- Hinge pin at the root of a robot thumb.
- Positions are measured along the pin from the thumb's middle plane.
- Centre: a bracket 8.4 mm wide, with two bronze bushes bored 3.03 mm, turns on the pin. The bushes bear from 2.3 to 4.5 mm on either side.
- Outside it: two cast aluminium half-shells, reamed 3.01 mm, from 4.55 mm out to their faces at 10.1 mm. The pin must stay still in them.
- The front shell can have a shallow pocket cast in; the back one can be countersunk.
- Nothing may be pressed or driven through the castings, and the bracket must not be pinched.
- The workshop must be able to take it out with a hand tool. Nothing may stand proud.
- Load: about 150 N across the pin with the drive stalled.
- 1,000 a year.

Since nothing may be pressed into the castings, the pin slides in and a screw keeps it there. A hexagon head, 4 mm across flats and 0.8 mm high, drops into the front shell's pocket. It lies flush and stops the pin from turning, so one key at the back is enough.

The shank is 3 mm and ends 1 mm short of the back face. That end is tapped M2, with 4.8 mm of thread and a small countersink. The screw's head seats on the pin itself, so it doesn't squeeze the shells onto the bracket. For that, the back shell's countersink must be 4.7 mm across at the face, 0.1 mm deeper than the 4.5 mm head needs. At 4.5 mm the head can seat on the shell first and pinch the bracket. At 4.7 mm the pin has 0.1 mm of end play, so its hexagon head, as high as the pocket is deep, can slide out 0.1 mm proud. The head must therefore be 0.7 mm high, not 0.8 mm as drawn, and the pocket must stay 0.8 mm deep.

The thread leaves a wall of 0.5 mm. It reaches past the back shell's inner face, which makes that the weakest section: 75 N / 3.9 mm² = 19 MPa in shear. Bending counts for more. Each bush bears about 3.4 mm from the middle and each shell about 6.8 mm, so the moment is at most 75 N × 3.4 mm = 255 N mm. Even if the threaded part took all of it, that is 255 N mm / 2.13 mm³ = 120 MPa. Stainless 303 yields at 190 MPa or more, so the pin holds.

It is turned and tapped off hexagon bar, so the head needs no milling. Stainless 303 cuts cleanly and runs in greased bronze.

The model, in FreeCAD:

```python
"""Thumb root pin."""

import math

import FreeCAD as App
import Part
from FreeCAD import Vector

PIVOT_D = 3
M2 = 2
M3 = 3
M2_CORE = 1.6
RUN_OUT = 1.2
SINK = {M2: 4.5, M3: 6.7}  # ISO 10642 heads
HALF_SKIN = [(-8, -17.4, 12.6, 10.1, 6), (10, -17.6, 14.7, 10.1, 6), (22, -17.6, 16.5, 10.3, 5.5), (34, -17.7, 17.2, 10.5, 5.5),
             (44, -17, 16.7, 10.6, 6), (55, -15.6, 15.5, 10.6, 6), (67, -13.4, 14.6, 10.5, 6)]
MIDDLE_SKIN = [(-13, -13.8, 13.8, 9, 6), (0, -13.8, 13.5, 9, 6), (5, -13.8, 12.4, 9, 6), (10.5, -13.7, 9.5, 8.9, 4), (18, -13.2, 7.4, 8.4, 3.6),
               (23, -12.7, 6.1, 8, 4), (32, -12.4, 6.4, 7.9, 5)]
BARRELS = {"root": HALF_SKIN[0][3], "middle": MIDDLE_SKIN[0][3], "end": 7.9}
BARREL_FLATS = 4
BARREL_HEAD = 0.8
BARREL_SHORT = 1
BARREL_THREAD = 4.8


def bore(at, d, z0, z1):
    return Part.makeCylinder(d / 2, abs(z1 - z0), Vector(*at, z0), Vector(0, 0, z1 - z0))


def countersink(at, normal, size, clear, depth, head=None):
    """A countersunk hole that runs into the work against the normal."""
    head = head or SINK[size]
    sink = (head - clear) / 2
    into = normal * -1
    cone = Part.makeCone(head / 2, clear / 2, sink, at, into)
    return cone.fuse(Part.makeCylinder(clear / 2, depth - sink, at + into * sink, into))


def barrel_profile(kind):
    """As (r, z), from the tapped end. The screw's head seats on this end, and so doesn't pinch the joint."""
    half, r = BARRELS[kind], PIVOT_D / 2
    return [(r - 0.1, BARREL_SHORT - half), (r, BARREL_SHORT - half + 0.1), (r, half - BARREL_HEAD)]


kind = "root"

side = barrel_profile(kind)
(r0, end), (r, rim), (_, shoulder) = side
tip = Part.makeCone(r0, r, rim - end, Vector(0, 0, end))
shank = Part.makeCylinder(r, shoulder - rim, Vector(0, 0, rim))

corner = BARREL_FLATS / 2 / math.cos(math.pi / 6)
points = [Vector(corner * math.cos(i * math.pi / 3), corner * math.sin(i * math.pi / 3), shoulder) for i in range(6)]
head = Part.Face(Part.makePolygon(points + points[:1])).extrude(Vector(0, 0, BARREL_HEAD))

part = shank.multiFuse([tip, head]).removeSplitter()
part = part.cut(countersink(Vector(0, 0, -BARRELS[kind]), Vector(0, 0, -1), M2, M2, BARREL_SHORT + BARREL_THREAD))
part = part.cut(bore((0, 0), M2_CORE, end, end + BARREL_THREAD + RUN_OUT))

result = part
Part.show(result)
```
